A hollow robot column 528 mm high is open at the rear between x −48 and +48, measured from its middle. A block slides up and down inside and reaches out through this opening; we need a cover for what is left, 120 a year. The block surrounds the cover with a slot 64 mm wide and 9 mm deep, whose middle lies 1 mm outside the cover's mounting plane. In that plane are M3 threads at x ±19, at heights 138.5 and 523 above the foot. End plates close the column at 0 and 528. A 2 mm hexagon key must reach two coupling screws at x 6.75, heights 120 and 132. Nothing leans on the cover; it keeps hands off the drive inside. The robot works indoors.

The cover must pass through the sliding block without touching it over the whole stroke. A flat strip 56 mm wide and 2 mm thick leaves 4 mm at each edge of the slot and 3.5 mm in front and behind. A gap of 20 mm remains on either side of the strip, for the block's two necks. It also lets fingers in: ISO 13857 asks for 120 mm between a slot of this width and the danger, and the drive's screw turns 29 mm from the strip's edge. So the strip alone doesn't keep hands off the drive, and the necks leave no room for one wide enough. That takes a guard round the robot, which is asked of the cabinet's designer: closed walls, and a switch on every door from which the column can be reached, so that opening it stops the drive. The cabinet's two openings for circuit boards lie 260 mm from the column, and ISO 13857 asks for 850 mm from an opening 120 mm high. So each is to be no higher than 120 mm and to get a tunnel 590 mm long. Until the cabinet has all this, the robot must not run.

The strip is 527 mm long, half a millimetre short at each end plate, so it never decides the column's height. It is laser-cut from 5052 sheet and anodised; at 160 g it needs no more than four M3 screws. Two 4.5 mm holes let the key through to the coupling, so the motor can be released with the cover in place.

The model, in CadQuery:

```python
"""Column strip. x counts from the column's middle, z from its foot and y from its front face: the mounting plane is y = 97, and outside is towards +y."""

import cadquery as cq

FACE_T = 2
COLUMN_H = 528
BRACKET_ZS = (100, 163)
SERVO_SHAFT = 25
COUPLING_D = 19
COUPLING_SCREWS = (4, 16)
COUPLING_Z = BRACKET_ZS[0] + SERVO_SHAFT - 9
COUPLING_KEYS = [((8 + COUPLING_D) / 4, COUPLING_Z + z) for z in COUPLING_SCREWS]  # ways for its hexagon key
STRIP_YS, STRIP_W, STRIP_SCREWS = (97, 97 + FACE_T), 56, [(x, z) for x in (-19, 19) for z in (138.5, COLUMN_H - 5)]
CLEAR = {2.5: 2.9, 3: 3.4, 4: 4.5, 5: 5.5, 6: 6.6, 8: 9}


def make_column_strip():
    return (
        cq.Workplane("XZ", origin=(0, STRIP_YS[0], 0))
        .moveTo(0, COLUMN_H / 2)
        .rect(STRIP_W, COLUMN_H - 1)
        .extrude(-FACE_T)
        .edges("|Y")
        .fillet(1)
        .pushPoints(STRIP_SCREWS)
        .hole(CLEAR[3])
        .pushPoints(COUPLING_KEYS)
        .hole(4.5)
    )


result = make_column_strip()
```
